- Spine of a sliding case with twelve needles, about 6 kg. It hangs the case on its rail and takes the push that changes colours.
- Datum: the needle hole with needle 1 selected; x right, y back, z up, in mm.
- End plates of the case: inner faces at x = -22 and 188.
- Rail: MGN12, mounting face y = 46, centre line z = 268. Its fixed block and bracket fill the space behind y = 49 up to z = 282.
- Barrel cam: needs a 6 mm pin at each x = 0, 15 … 165, at z = 290, reaching y = 72. It pushes along x with up to 68 N.
- Twelve claw springs, 4 mm across and 12 mm long, stand at x = -7.5, 7.5 … 157.5, y = 33, from z = 256 up, and need an upper seat.
- A thread-tension unit rests on top, at z = 300.
- 200 a year.

Rail, cam pins and springs must agree with each other, so I cut all their seats in one piece: 6061 aluminium, milled from the block in two set-ups with the cross holes drilled in a jig.

The section is a step. Below, it is 18 mm deep, and its rear face carries the rail. From z = 284 up it reaches back to y = 62, 2 mm over the fixed bracket, and brings the pins close to the cam. Each pin is a standard 6 x 20 dowel, pressed 10 mm deep into a hole of 5.98 mm, with 10 mm standing out. At 68 N, about 7.5 mm from the face, it bends with only 24 MPa.

Twelve 4.5 mm pockets from below, 10 mm deep, hold the springs upright. Two M4 screws in each end tie the bar to the end plates, three M3 threads take the rail, and two M4 threads on top hold the tension unit.

The part in FreeCAD (millimetres):

```python
"""Back bar."""

import FreeCAD as App
import Part
from FreeCAD import Vector

LEFT = Vector(-1, 0, 0)
RIGHT = Vector(1, 0, 0)
BACK = Vector(0, 1, 0)
UP = Vector(0, 0, 1)
LEVER_PIVOT = (33, 242)
LEVER_X = -7.5
CLAW_BACK = 256
COLOUR_AXIS = (97, 290)
NEEDLES, PITCH = 12, 15
NEEDLE_X = [PITCH * k for k in range(NEEDLES)]
CASE_TRAVEL = NEEDLE_X[-1]
CASE_LEFT = -22
CASE_RIGHT = 188
CASE_TOP = 300
CHEEK = 3
BACK_BAR = (28, 46, 258)
CASE_RAIL_Z = 268
SPRINGS = {"claw": (4, 0.5, 12, 15, 10)}
FOR_DOWEL = {6: 5.98}
THREAD_PITCH = {3: 0.5, 4: 0.7}


def screws(d, length, grip, way, points):
    """Screws whose heads bear at the points and look along way; grip is what they pass before their thread."""
    return d, length, grip, way, [Vector(*p) for p in points]


CHEEK_HOLES = [(35, 268), (35, 288)]
LEFT_CHEEK_SCREWS = screws(4, 10, CHEEK, LEFT, [(CASE_LEFT - CHEEK, *p) for p in CHEEK_HOLES])
RIGHT_CHEEK_SCREWS = screws(4, 10, CHEEK, RIGHT, [(CASE_RIGHT + CHEEK, *p) for p in CHEEK_HOLES])
CASE_RAIL_HOLES = [CASE_TRAVEL / 2 + 25 * k for k in range(-4, 5)]  # MGN12
CASE_RAIL_SCREWS = screws(3, 10, 3.5, BACK, [(x, BACK_BAR[1] + 3.5, CASE_RAIL_Z) for x in CASE_RAIL_HOLES[1::3]])
TENSION_FOOT_SCREWS = screws(4, 10, 2, UP, [(x, 41, CASE_TOP + 2) for x in (20.5, 140.5)])


def tap(*patterns):
    """Tapped holes: two pitches past the screw's tip and the drill two more."""
    holes = []
    for d, length, grip, way, points in patterns:
        depth, pitch = length - grip, THREAD_PITCH[d]
        for p in points:
            seat = p - way * grip
            holes.append(Part.makeCylinder(d / 2, depth + 2 * pitch, seat, -way))
            holes.append(Part.makeCylinder((d - pitch) / 2, depth + 4 * pitch, seat, -way))
    return holes


front, rear, low = BACK_BAR
profile = [(front, low), (rear, low), (rear, 284), (62, 284), (62, CASE_TOP), (front, CASE_TOP), (front, low)]
wire = Part.makePolygon([Vector(CASE_LEFT, y, z) for y, z in profile])
bar = Part.Face(wire).extrude(RIGHT * (CASE_RIGHT - CASE_LEFT))

spring_depth = CLAW_BACK + SPRINGS["claw"][2] - low
holes = [Part.makeCylinder(4.5 / 2, spring_depth, Vector(x + LEVER_X, LEVER_PIVOT[0], low), UP) for x in NEEDLE_X]
holes += [Part.makeCylinder(FOR_DOWEL[6] / 2, 62 - 52, Vector(x, 52, COLOUR_AXIS[1]), BACK) for x in NEEDLE_X]
holes += tap(CASE_RAIL_SCREWS, LEFT_CHEEK_SCREWS, RIGHT_CHEEK_SCREWS, TENSION_FOOT_SCREWS)

result = bar.cut(holes)
Part.show(result)
```
